The forearm of a robot turns in a crossed roller bearing, 80 x 120 x 16 mm, whose outer ring has to be clamped into an aluminium housing. Taking the ring's outer face as zero, the housing's flat rim stands at 1.85 mm and reaches out to 166 mm diameter, a 90 mm shaft turns in the middle and wants a lip seal of 90 x 110 x 12 mm, and the turning forearm begins at 18 mm. The bearing passes on a tilting moment of 190 N·m in work and about 1.3 kN·m in a crash; dust and spatter settle outside, and 60 are needed a year.

One ring can both clamp the bearing and hold the seal. It is turned from 6061, which expands with the aluminium housing, and painted outside.

A spigot of 119.88 mm enters the bearing's seat. It is 2 mm long, so it meets the ring while the flange is still 0.15 mm off the housing. The screws close this gap and nip the ring. The inner lip ends at 104 mm diameter and stays off the turning inner ring.

The seal sits in a 110 mm bore, 12 mm deep, on a 4 mm web. That makes the ring 16 mm thick and leaves 2 mm to the forearm.

Eight M5 screws lie on a 136 mm circle, between seal and rim. In a crash the most loaded one takes about 4 × 1,300 / (8 × 0.136) = 4.8 kN, or 340 MPa, which suits class 12.9. The forearm's foot, 104 mm across, turns inside their circle. Their heads are sunk 6 mm, so that none stands proud beside it.

The model, in FreeCAD:

```python
"""J4 retainer."""

import math
import FreeCAD as App
import Part
from FreeCAD import Vector

PZ = Vector(0, 0, 1)
CLEAR = {3: 3.4, 4: 4.5, 5: 5.5, 6: 6.6, 8: 9, 10: 11, 12: 13.5, 16: 18, 20: 22}
CAP_HEAD = {3: 5.5, 4: 7, 5: 8.5, 6: 10, 8: 13, 10: 16, 12: 18}
RIM_PLAY = 0.12
SEAT_RIM = 2


def polar(radius, angle):
    return radius * math.cos(math.radians(angle)), radius * math.sin(math.radians(angle))


def circle_of(d, count, first=0):
    return [polar(d / 2, first + k * 360 / count) for k in range(count)]


def on_z(z, spots):
    return [Vector(u, v, z) for u, v in spots]


def broken(section):
    """The points (r, z) of a turned section, each corner chamfered by its third number."""
    corners = [Vector(c[0], 0, c[1]) for c in section]
    points = []
    for k, point in enumerate(corners):
        size = section[k][2] if len(section[k]) > 2 else 0
        if size:
            a = (point - corners[k - 1]).normalize()
            b = (corners[(k + 1) % len(corners)] - point).normalize()
            points += [point - a * size, point + b * size]
        else:
            points.append(point)
    return points


def spin(section):
    """Revolves a section (r, z); its third numbers are chamfers."""
    points = broken(section)
    face = Part.Face(Part.makePolygon(points + points[:1]))
    return face.revolve(Vector(0, 0, 0), PZ, 360)


def counterbored(at, m, sunk, through):
    tools = []
    for p in at:
        tools.append(Part.makeCylinder((CAP_HEAD[m] + 1) / 2, sunk + 1, p - PZ * sunk))
        tools.append(Part.makeCylinder(CLEAR[m] / 2, through + 2, p - PZ * (through + 1)))
    return tools


# crossed roller bearing with split outer ring
J4_BEARING = {"bore": 80, "outside": 120, "width": 16}
J4_SEAL = {"shaft": 90, "outside": 110, "width": 12}
J4_RETAINER_SCREWS = circle_of(136, 8, 22.5)


def retainer(bearing, seal, outside, thick):
    """It clamps the outer ring from z = 0 and carries the lip seal."""
    lip = (bearing["bore"] + bearing["outside"]) / 4 + 2
    seat = thick - seal["width"]
    spigot = (bearing["outside"] - RIM_PLAY) / 2
    pocket = seal["outside"] / 2
    return [
        (lip, 0, 0.3),
        (spigot, 0, 0.3),
        (spigot, SEAT_RIM),
        (outside / 2, SEAT_RIM, 0.5),
        (outside / 2, thick, 1),
        (pocket, thick, 0.5),
        (pocket, seat),
        (lip, seat),
    ]


J4_RETAINER_T = 16
J4_RETAINER = retainer(J4_BEARING, J4_SEAL, 150, J4_RETAINER_T)
J4_RETAINER_CUTS = counterbored(on_z(J4_RETAINER_T, J4_RETAINER_SCREWS), 5, 6, J4_RETAINER_T)

part = spin(J4_RETAINER)
for tool in J4_RETAINER_CUTS:
    part = part.cut(tool)

result = part
Part.show(result)
```
